- Last gear of a welding robot's wrist: it turns the tool flange.
- Pinion: 13 teeth, module 0.8, 20° pressure angle, profile shift +0.35, teeth thinned by 0.008 of the module; its axis lies 41.2 mm from the flange's. The cap that carries the flange's bearing swings about a dowel: at assembly it is turned until the gear meshes without play, and then screwed tight.
- Flange: a steel sleeve with a seat ground to 60.08 mm and a 50 mm bore, through which the torch's cable passes. The seat has no room for a key.
- In front, a 0.5 mm shim and the flange's bearing ring, 70 mm in the bore. The gear must clamp both.
- Room: a 79 mm bore, 10 mm deep.
- Torque 9.8 N m steady, 22 N m at peak, both ways, up to 700°/s. Play shows at the torch tip.
- Greased and sealed. 3,000 a year.

The centre distance gives the tooth count: 2 × 41.2 / 0.8 − 13 = 90. The pinion's +0.35 shift is answered with −0.35, so the standard distance holds. The tips then reach 73 mm, 3 mm clear of the room's wall.

At peak the teeth carry 22 / 0.036 = 610 N on a face 8 mm wide. For such small teeth I choose 16MnCr5, hobbed and case-hardened. They are cut with almost no thinning, 0.008 of the module, to keep play down.

With no key, the gear holds by its press fit. A 60 mm bore on the 60.08 mm seat gives about 22.5 MPa, which with a friction of 0.12 grips to about 113 N m over the 7.4 mm between the bore's chamfers, five times the peak. Between bore and tooth roots 4.7 mm of steel remains to carry that grip. The pressure also swells this rim by 0.022 mm in radius. The thinning of both gears allows only 0.018 mm, so at exactly 41.2 mm the teeth would bind: the cap must be set with the gear already on its seat, and then takes up the difference. The bore is ground after hardening, so that teeth and flange run true. The flat front face presses on the shim.

CAD program (build123d, mm):

```python
"""T gear."""

import math
from typing import NamedTuple
from build123d import *

FRONT = (1, 0, 0)
LEFT = (0, 1, 0)
UP = (0, 0, 1)


def facing(at, out):
    return Plane(origin=at, x_dir=LEFT if out[0] else FRONT, z_dir=out)


T_MODULE = 0.8
T_GEAR_TEETH = 90
T_SHIFT = 0.35
BACKLASH, T_BACKLASH = 0.05, 0.008  # how much the teeth are thinned, in modules: spur's default, and this gear's
T_GEAR_WIDTH = 8
T_GEAR_BORE = 60


def outline(corners):
    """A face within straight edges; a third number rounds that corner."""
    face = Face(Wire.make_polygon([(*c[:2], 0) for c in corners]))
    for x, y, radius in (c for c in corners if len(c) == 3):
        face = face.fillet_2d(radius, [face.vertices().sort_by_distance((x, y, 0))[0]])
    return face if face.normal_at().Z > 0 else -face


def disc(d, x=0, y=0):
    return Face(Wire.make_circle(d / 2, Plane((x, y, 0))))


def pierced(face, *openings):
    return face.cut(*openings).faces()[0]


def turned(profile, at=(0, 0, 0), out=UP, mode=Mode.ADD):
    """Revolves (r, z) corners about the line through at."""
    plane = facing(at, out)
    revolve(Plane(plane.origin, plane.x_dir, -plane.y_dir) * outline(profile), Axis(at, out), mode=mode)


def slab(face, z0, z1, plane=Plane.XY, mode=Mode.ADD):
    extrude(plane.offset(z0) * face, z1 - z0, dir=plane.z_dir, mode=mode)


def polar(radius, angle):
    return (radius * math.cos(angle), radius * math.sin(angle), 0)


def half_tooth(module, teeth, r, shift, backlash):
    """Half the angle that a 20 degree involute tooth spans at radius r."""
    pressure = math.radians(20)
    roll = math.acos(min(module * teeth / 2 * math.cos(pressure) / r, 1))
    return (math.pi / 2 + 2 * shift * math.tan(pressure) - backlash) / teeth + math.tan(pressure) - pressure - math.tan(roll) + roll


def spur(module, teeth, shift=0.0, backlash=BACKLASH):
    """The face of an involute gear, with a tooth on +x."""
    pitch = module * teeth / 2
    base, root, tip = pitch * math.cos(math.radians(20)), pitch + (shift - 1.25) * module, pitch + (shift + 1) * module
    foot = max(base, root)

    def half(r):
        return half_tooth(module, teeth, r, shift, backlash)

    edges, step = [], 2 * math.pi / teeth
    for middle in (k * step for k in range(teeth)):
        for side in (-1, 1):
            edges.append(Edge.make_three_point_arc(*(polar(r, middle + side * half(r)) for r in (foot, pitch, tip))))
            if foot > root:
                edges.append(Edge.make_line(*(polar(r, middle + side * half(r)) for r in (root, foot))))
        edges.append(Edge.make_three_point_arc(*(polar(tip, middle + k * half(tip)) for k in (-1, 0, 1))))
        edges.append(Edge.make_three_point_arc(*(polar(root, middle + a) for a in (half(root), step / 2, step - half(root)))))
    return Face(Wire(edges))


class Round(NamedTuple):
    """A turned piece from z = start upward; outside and bore are steps (d, up to z). Ends and shoulders are chamfered by edge."""
    start: float
    outside: list
    bore: list = []
    edge: float = 0.5


def contour(piece, inside=False):
    """The (r, z) corners of a turned piece's outside or bore, from below upward."""
    steps, sign, c = piece.bore if inside else piece.outside, -1 if inside else 1, piece.edge
    if not steps:
        return [(0, piece.start), (0, piece.outside[-1][1])]
    points, z0 = [], piece.start
    for k, (d, z1) in enumerate(steps):
        r = d / 2
        below, above = (not 0 <= j < len(steps) or sign * (d - steps[j][0]) >= 5 * c for j in (k - 1, k + 1))
        points += ([(r - sign * c, z0), (r, z0 + c)] if below else [(r, z0)]) + ([(r, z1 - c), (r - sign * c, z1)] if above else [(r, z1)])
        z0 = z1
    return points


def lathe(piece):
    turned(contour(piece) + contour(piece, inside=True)[::-1])


T_GEAR = Round(0, [(T_MODULE * (T_GEAR_TEETH + 2 - 2 * T_SHIFT), T_GEAR_WIDTH)], [(T_GEAR_BORE, T_GEAR_WIDTH)], 0.3)


def teeth_on(module, teeth, z0, z1, shift=0.0, backlash=BACKLASH):
    slab(pierced(disc(module * (teeth + 6)), spur(module, teeth, shift, backlash)), z0, z1, mode=Mode.SUBTRACT)


with BuildPart() as gear:
    lathe(T_GEAR)
    teeth_on(T_MODULE, T_GEAR_TEETH, 0, T_GEAR_WIDTH, -T_SHIFT, T_BACKLASH)

result = gear.part
```
